Electrical cabinet door for a welding positioner, 120 a year. Positions are from the door's centre, seen from outside: right and up are positive.

- Cabinet front: 575 wide, 620 high. Leave a 4 mm gap to it.
- A sealing upstand projects 18.5 mm from the cabinet, just inside a 539 × 584 opening. It presses a 6 mm gasket, glued inside the door, down to 4 mm.
- Two hinges on the left side at heights ±248, each with two M4 screws 26 mm apart, 10 mm from the door's rear edge. The nuts are pressed into 5.4 mm holes.
- 22 mm controls: lamps at (−175, 106), (−50, 106), (75, 106); emergency stop (−175, −42); button (−50, −42); isolator (72, −44); lock (238, −6).
- A 6 mm earth stud at (−40, 227).

People hit the stop button hard. Spatter and dust fall on the outside.

The upstand and gasket set the depth. It projects 18.5 mm and the squeezed gasket adds 4 mm. With 1.5 mm of sheet that makes 24 mm from the cabinet to the door's outer face. Take off the 4 mm gap and the door is 20 mm deep.

I make it a shallow tray, 575 × 620 mm, from one sheet of DC01 with all four sides folded back. The folds stiffen the panel against a blow on the stop button. They also reach 14.5 mm over the upstand, so spatter from the front or from straight above has no straight way to the gasket. A line slanting forward from behind remains, but the machine's rear wall and tread cover stand across it.

Folding alone closes the corners to a 0.4 mm gap, and only from 4 mm behind the outer face. In front of that the bend relief leaves a 4 × 4 mm notch at each corner, and spatter would fly straight through it to the gasket. So the four corners are welded shut after folding, over the full 20 mm depth, and ground flush outside.

The hinge screws sit halfway up the 20 mm side. No inward lip is needed, and leaving it out keeps the gasket's seat accessible.

The laser cuts every opening in the flat: 22.5 mm for the controls, 5.4 mm for the hinge nuts. Powder coating follows folding and the welding of the corners.

CAD program (FreeCAD, mm):

```python
"""Door. z = 0 is its outer face, so that x runs toward the hinges."""

import FreeCAD as App
import Part
from FreeCAD import Vector

CABINET_W = 575
CABINET_H = 620
SHEET_T = 1.5
BEND_R = 1.5
CORNER_GAP = 0.3
RELIEF = 1
DOOR_D, DOOR_GAP = 20, 4
PANEL_HOLE = 22.5
HINGE_VS = (-248, 248)
HINGE_SCREW_V = 13
HINGE_SCREW_OUT = 12
LAMP_US, LAMP_V = (-175, -50, 75), 106
DOOR_STOP, DOOR_BUTTON, ISOLATOR, LOCK = (-175, -42), (-50, -42), (72, -44), (238, -6)
DOOR_STUD = (-40, 227)
X = Vector(1, 0, 0)
Z = Vector(0, 0, 1)


def block(xs, ys, zs):
    spans = (xs, ys, zs)
    return Part.makeBox(*(abs(b - a) for a, b in spans), Vector(*(min(span) for span in spans)))


def bent_block(out, half, z0, z1, radius):
    """A block about the z axis with its four bottom edges rounded."""
    body = block((-out, out), (-half, half), (z0, z1))
    return body.makeFillet(radius, [e for e in body.Edges if abs(e.CenterOfMass.z - z0) < 1e-6])


def tray(w, h, deep):
    """A tray with welded corners; the weld fills the bend relief and the gap behind it, ground flush with the bends."""
    out, half, t = w / 2, h / 2, SHEET_T
    notch, seam = BEND_R + SHEET_T + RELIEF, SHEET_T + CORNER_GAP
    welds = []
    for sx in (-1, 1):
        for sy in (-1, 1):
            for size, zs in ((notch, (0, notch)), (seam, (notch, deep))):
                welds.append(block((sx * (out - size), sx * out), (sy * (half - size), sy * half), zs))
    hollow = bent_block(out - t, half - t, t, deep, BEND_R)
    for weld in welds:
        hollow = hollow.cut(weld)
    return bent_block(out, half, 0, deep, BEND_R + t).cut(hollow).removeSplitter()


HINGE_SCREW_VS = [v + way * HINGE_SCREW_V for v in HINGE_VS for way in (-1, 1)]
CLINCH_D = 5.4
DOOR_FACE = [*((PANEL_HOLE, (-u, v)) for u, v in (*((u, LAMP_V) for u in LAMP_US), DOOR_STOP, DOOR_BUTTON, ISOLATOR, LOCK)), (6, (-DOOR_STUD[0], DOOR_STUD[1]))]
DOOR_SIDE = [(CLINCH_D, v, DOOR_D + DOOR_GAP / 2 - HINGE_SCREW_OUT) for v in HINGE_SCREW_VS]

door = tray(CABINET_W, CABINET_H, DOOR_D)
for d, (x, y) in DOOR_FACE:
    door = door.cut(Part.makeCylinder(d / 2, SHEET_T, Vector(x, y, 0), Z))
for d, v, w in DOOR_SIDE:
    door = door.cut(Part.makeCylinder(d / 2, SHEET_T, Vector(CABINET_W / 2, v, w), -X))

result = door
Part.show(result)
```
